Nine removable racks stand on this turntable, 40 degrees apart, each up to 50 N. Radii are from its axis, heights from the hub's top face.

- Hub: solid 24.97 mm spigot, 4 mm high; M4 screws from above pass through it on a 45 mm circle, eight places.
- Racks: each is located by a 100 x 14 mm strip lying radially, centred at 178 mm and held by two M3 screws 50 mm apart, and by a 4 mm pressed pin at 211 mm, 25 mm to the side. The racks' fronts are at 241 mm.
- Drive: a 9 mm belt round the rim, mid-height 6 mm, running on a 505 mm diameter by friction.
- Sensor: inductive, looking up at radius 243 mm from 1 mm below. It needs an edge for every stop and one extra mark for the start.

The edge of the fixed housing stands 259 mm from the axis. Spills happen. 150 a year.

Everything here is a position round one axis, so I mill it from 12 mm 6061 aluminium plate and anodise it.

The disc is 510 mm across and clears the housing by 4 mm. The belt runs in a groove 2.5 mm deep and 9.4 mm wide. That leaves a 1.3 mm flange above and below, so the belt cannot climb off.

For the sensor there are nine 12 mm through holes at 243 mm radius, midway between the racks where no foot covers them. They leave 3.5 mm of metal to the groove. A tenth hole sits 5 degrees from one of them, and that close pair marks the start.

The strips' M3 threads and the pins' 4 mm holes go right through, so nothing collects in them. The eight M4 screws at the hub are countersunk, and a recess from below, 25 mm across and 5 mm deep, centres the disc on the hub's 4 mm spigot. A bore right through would leave a cup 8 mm deep above the solid spigot, which would hold 4 ml of a spill. The recess leaves 7 mm of metal there instead.

CAD program (FreeCAD, mm):

```python
"""Platter."""

import FreeCAD as App
import Part
from FreeCAD import Vector
from math import cos, radians, sin

PLACES, STATION = 9, 47  # number of racks, and the first one's angle from X in degrees
STEP = 360 / PLACES
PLATTER_R, PLATTER_T, PLATTER_TOP = 255, 12, 146
GROOVE_R, GROOVE_W = 252.5, 9.4
INDEX_R, INDEX_D = 243, 12
HOME_HOLE = STATION + 1.5 * STEP + 5
KEY_AT = (-30, 25)
KEY_D = 4
STRIP_R = 178
STRIP_PITCH = 50
MAIN_BEARING = (35, 95, 15, 66, 8, 45, 4, 83)
HUB_PILOT, PILOT_H = 25, 5  # recess from below for the hub's 4 mm spigot; the top stays closed against spills
STACKER_R = 241
CLEAR = {2: 2.4, 3: 3.4, 4: 4.5, 5: 5.5}
COUNTERSINK = {3: 6.72, 4: 8.96}
Z = Vector(0, 0, 1)


def polar(r, angle):
    return r * cos(radians(angle)), r * sin(radians(angle))


def circle_of(d, count, start=0):
    return [polar(d / 2, start + k * 360 / count) for k in range(count)]


def drill(points, d, depth, way=Z):
    """Holes into a face that looks toward way."""
    return [Part.makeCylinder(d / 2, depth, Vector(*p), way * -1) for p in points]


def at_z(points, z):
    return [(x, y, z) for x, y in points]


STRIP_SCREWS = [polar(STRIP_R + k * STRIP_PITCH / 2, STATION + n * STEP) for n in range(PLACES) for k in (-1, 1)]
STACKERS = [
    App.Placement(Vector(*polar(STACKER_R, STATION + k * STEP), PLATTER_TOP), App.Rotation(Z, STATION + k * STEP))
    for k in range(PLACES)
]
KEYS = [tuple(place.multVec(Vector(*KEY_AT, 0)))[:2] for place in STACKERS]

groove_z = Vector(0, 0, (PLATTER_T - GROOVE_W) / 2)
groove = Part.makeCylinder(PLATTER_R + 1, GROOVE_W, groove_z).cut(Part.makeCylinder(GROOVE_R, GROOVE_W, groove_z))
platter = Part.makeCylinder(PLATTER_R, PLATTER_T)
platter = platter.cut(Part.makeCylinder(HUB_PILOT / 2, PILOT_H)).cut(groove)

platter = platter.cut(drill(at_z(circle_of(2 * INDEX_R, PLACES, STATION + STEP / 2) + [polar(INDEX_R, HOME_HOLE)], PLATTER_T), INDEX_D, PLATTER_T))
platter = platter.cut(drill(at_z(STRIP_SCREWS, PLATTER_T), 3, PLATTER_T))  # tapped M3
platter = platter.cut(drill(at_z(KEYS, PLATTER_T), KEY_D, PLATTER_T))

bearing_screws = at_z(circle_of(MAIN_BEARING[5], MAIN_BEARING[4]), PLATTER_T)
sink_r = COUNTERSINK[4] / 2  # also the depth of the full 90 degree cone
platter = platter.cut(drill(bearing_screws, CLEAR[4], PLATTER_T))
platter = platter.cut([Part.makeCone(sink_r, 0, sink_r, Vector(*p), Vector(0, 0, -1)) for p in bearing_screws])

result = platter
Part.show(result)
```
